We need a scraper blade for the front of a small rover, one a year. It levels a strip of dry, abrasive soil at least 400 mm wide, 5 mm at a time, and the soil heaps up to about 120 mm in front of it.

Datum: the rover's middle plane. The front wheels, when steered, sweep in to 279 mm on each side, and the blade must stay inside that. Behind it stand two upright stainless ribs, 4.76 mm thick, centred at ±84 mm. Their front edges will be cut to your back face, and they carry all the load.

The soil pushes rearward with 200 N, and a stone can put all of it on one end. Only the cutting edge should touch the ground; the density probe behind needs a smooth surface.

With 200 N on one end, 156 mm beyond a rib, the blade sees 31 N·m. A flat 2.66 mm sheet of this height would be at about 180 MPa. Rolled to a 113 mm radius over 80°, the same sheet sees about 21 MPa, and the hollow face also turns the soil forward. A load at the lower edge also twists it, which adds about 39 MPa of shear.

It is 485 mm wide, clear of both wheels, and 147 mm high, above the heap. Stainless 304 needs no paint, which the soil would scrape off, and welds to the ribs. Two slots, 3 mm wide, let the ribs be welded through from the front. The outline and slots are cut by laser before rolling, so no tooling is needed.

The lower edge is ground on its back and keeps a 0.6 mm land. The ground face rises 10° behind the edge, so the heel clears the levelled soil.

The model, in build123d:

```python
"""Blade."""

import math
from build123d import *

BLADE_W = 485
BLADE_R = 113
BLADE_ARC = 80
BLADE_T = 2.66
BLADE_LAND, BLADE_BEVEL = 0.6, 40  # ground on its back
RIB_Y = 84
BLADE_SLOT_W = 3
BLADE_SLOT_ARC = 36
CUT = Mode.SUBTRACT


def sin(degrees):
    return math.sin(math.radians(degrees))


def cos(degrees):
    return math.cos(math.radians(degrees))


def both(value, about=0):
    return (about - value, about + value)


def outline(points, plane=Plane.XY):
    """A polygon; a third number rounds that corner."""
    face = Face(Wire.make_polygon([p[:2] for p in points]))
    for x, y, r in [p for p in points if len(p) > 2]:
        face = face.fillet_2d(r, [face.vertices().sort_by_distance((x, y, 0))[0]])
    return plane * face


def blade_point(radius, angle):
    """On a circle about the blade's centre of curvature, as (x, z) from the deepest point of its face."""
    return (radius * cos(angle) - BLADE_R, radius * sin(angle))


BLADE_EDGE = blade_point(BLADE_R + BLADE_LAND, -BLADE_ARC / 2)

(x, z), relief = BLADE_EDGE, 90 - BLADE_ARC / 2 - BLADE_BEVEL
with BuildPart() as part:
    with BuildSketch(Plane.XZ):
        with BuildLine():
            for r in (BLADE_R, BLADE_R + BLADE_T):
                CenterArc((-BLADE_R, 0), r, -BLADE_ARC / 2, BLADE_ARC)
            for a in both(BLADE_ARC / 2):
                Line(blade_point(BLADE_R, a), blade_point(BLADE_R + BLADE_T, a))
        make_face()
    extrude(amount=BLADE_W / 2, both=True)
    extrude(outline([(x - 5 * cos(relief), z - 5 * sin(relief)), (x + 5, z - 5), (x + 5 * cos(relief), z + 5 * sin(relief))], Plane.XZ), BLADE_W / 2, both=True, mode=CUT)
    for y in both(RIB_Y):  # the ribs are welded through these slots
        ends = [blade_point(2 * BLADE_R, a) for a in both(BLADE_SLOT_ARC / 2)]
        extrude(outline([blade_point(0, 0), *ends], Plane.XZ.offset(y)), BLADE_SLOT_W / 2, both=True, mode=CUT)

result = part.part
```
